We need the bearing for the swinging arm of a dial bore gauge, 2,000 a year. Take the arm's rear face as z = 0. The arm is steel, 3 mm thick, with a reamed 12 mm hole. It turns through 3.5° on a fixed, ground, greased steel journal of 9.98 mm, and the play should be about 0.02 mm.

A thrust washer, 0.5 mm thick with a 12.4 mm bore, lies on each face of the arm. Behind the rear one, from z = -0.5 to -1.3, sits a wave washer with a 12.2 mm bore. All three need centring. Fixed faces stand at z = 3.5 in front and z = -1.3 behind, and the bearing must touch neither. Radial load is at most 50 N. Expect oily workshop air.

Small, slow swings under grease suit phosphor bronze on a ground steel journal. Over 10 × 4.3 mm, 50 N is only 1.2 MPa, so length is set by the washers and not by wear.

The bush is 4.3 mm long and sits from z = -1.0 to 3.3. It passes through the rear thrust washer and 0.5 mm into the wave washer, and reaches 0.3 mm into the front washer. That centres all three, with 0.2 mm left to the front face and 0.3 mm to the rear one.

It is turned from bar, 12.035 mm outside, for a press fit of 0.035 mm in the arm. A 0.2 mm chamfer on one end leads it in. The fitted bore is 10 mm, which gives the 0.02 mm of play. Pressing closes a wall of only 1 mm, so the bore is reamed 0.03 mm over beforehand.

CAD program (CadQuery, mm):

```python
"""Pivot bush. Here z = 0 is its chamfered rear end, which sits 1 mm behind the arm's rear face."""

import cadquery as cq

TURNED_TIGHT = 0.035
JOURNAL_D = 10
BUSH_D = 12
BUSH_L = 4.3

result = (
    cq.Workplane("XY")
    .circle((BUSH_D + TURNED_TIGHT) / 2)
    .extrude(BUSH_L)
    .faces("<Z")
    .edges()
    .chamfer(0.2)
    .faces(">Z")
    .workplane()
    .hole(JOURNAL_D)
)
```
